Where the cable enters a small laboratory positioner, a piece must anchor it against tugs and cover its soldered cores. Take x from the stage's outer end, y from its motor side and z from its load face: the piece bolts to a wall at x=8 with M2 threads 5 mm deep at y=21 and y=30, z=16.9, fits a notch ending at y=33.4, and continues a bevelled body spanning z=0.5–19.5; a circuit board reaches in over x=1.5–8, y=16.5–31.2, z=13.4–14.2. The 4.5 mm cable comes in along y at x=4, z=10, held by an M6 x 0.5 bushing that enters 7 mm and squeezes a 5.5 mm rubber ring from 3 to 2.5 mm; 600 a year.

Cable and board share a piece only 8 mm deep, so the walls set the layout. I mill it from 6061-T6 flat bar in three set-ups and anodise it black. It is 33 mm wide, 0.4 mm short of the notch's end.

- **Cable entry:** the 6 mm thread is centred in the 8 mm depth, leaving 1 mm on each side. It is tapped 7.8 mm deep. A 5.5 mm bore runs on to 9.5 mm as the ring's seat, then a 4.6 mm hole passes the cable.
- **Wire room:** one pocket, y = 10.5 to 32 and z = 3 to 14.4, open toward the stage. It clears the board and leaves a 1 mm outer skin.
- **Fixing:** two countersunk M2x12 screws sit above the pocket, flush with the end face. They engage 4 mm of thread.

CAD program (CadQuery, mm):

```python
"""Cable housing."""

import cadquery as cq

HEIGHT = 20
RELIEF, BEVEL, BREAK = 0.5, 3, 0.3
BELLY, MID_Z = HEIGHT - RELIEF, HEIGHT / 2
SLOT_X = 25
LAND_W = 9
MOUNT_DX = 25
LANDS = [SLOT_X - MOUNT_DX / 2, SLOT_X + MOUNT_DX / 2]
END = LANDS[0] - LAND_W / 2
HOUSING_W = 33
CLEAR = {1.6: 1.8, 2: 2.2}
FLOOR_Z = 14.2
HOUSING_HOLES, HOUSING_SINK = [(21, 16.9), (30, 16.9)], 4.5
WIRE_ROOM, WIRE_ROOM_R, SKIN = [(10.5, 3), (32, FLOOR_Z + 0.2)], 1.1, 1
CABLE_BORE = 4.6
GLAND = (END / 2, MID_Z)
GLAND_D = 6
GLAND_PITCH = 0.5
GLAND_L = 7
GLAND_TAP = 7.8
SEAL_L = 2.5
SECTION = [(0, RELIEF + BEVEL), (BEVEL, RELIEF), (HOUSING_W, RELIEF),
           (HOUSING_W, BELLY), (BEVEL, BELLY), (0, BELLY - BEVEL)]


def window(low, high):
    """A rectangle between two corners."""
    return (
        cq.Workplane("YZ", origin=(SKIN, 0, 0))
        .moveTo(*low)
        .rect(high[0] - low[0], high[1] - low[1], centered=False)
    )


wire_room = window(*WIRE_ROOM).extrude(END).edges("|X").fillet(WIRE_ROOM_R)

housing = (
    cq.Workplane("YZ")
    .polyline(SECTION)
    .close()
    .extrude(END)
    .faces("<X")
    .edges()
    .chamfer(BREAK)
    .cut(wire_room)
)

housing = (
    housing.copyWorkplane(cq.Workplane("ZY"))
    .pushPoints([(z, y) for y, z in HOUSING_HOLES])
    .cskHole(CLEAR[2], HOUSING_SINK, 90)
)

# M6 x 0.5, the seal's seat, the cable's way
housing = (
    housing.copyWorkplane(cq.Workplane("XZ"))
    .pushPoints([GLAND])
    .hole(GLAND_D, GLAND_TAP)
    .copyWorkplane(cq.Workplane("XZ"))
    .pushPoints([GLAND])
    .cboreHole(CABLE_BORE, GLAND_D - GLAND_PITCH, GLAND_L + SEAL_L, WIRE_ROOM[0][0] + 1)
)

result = housing
```
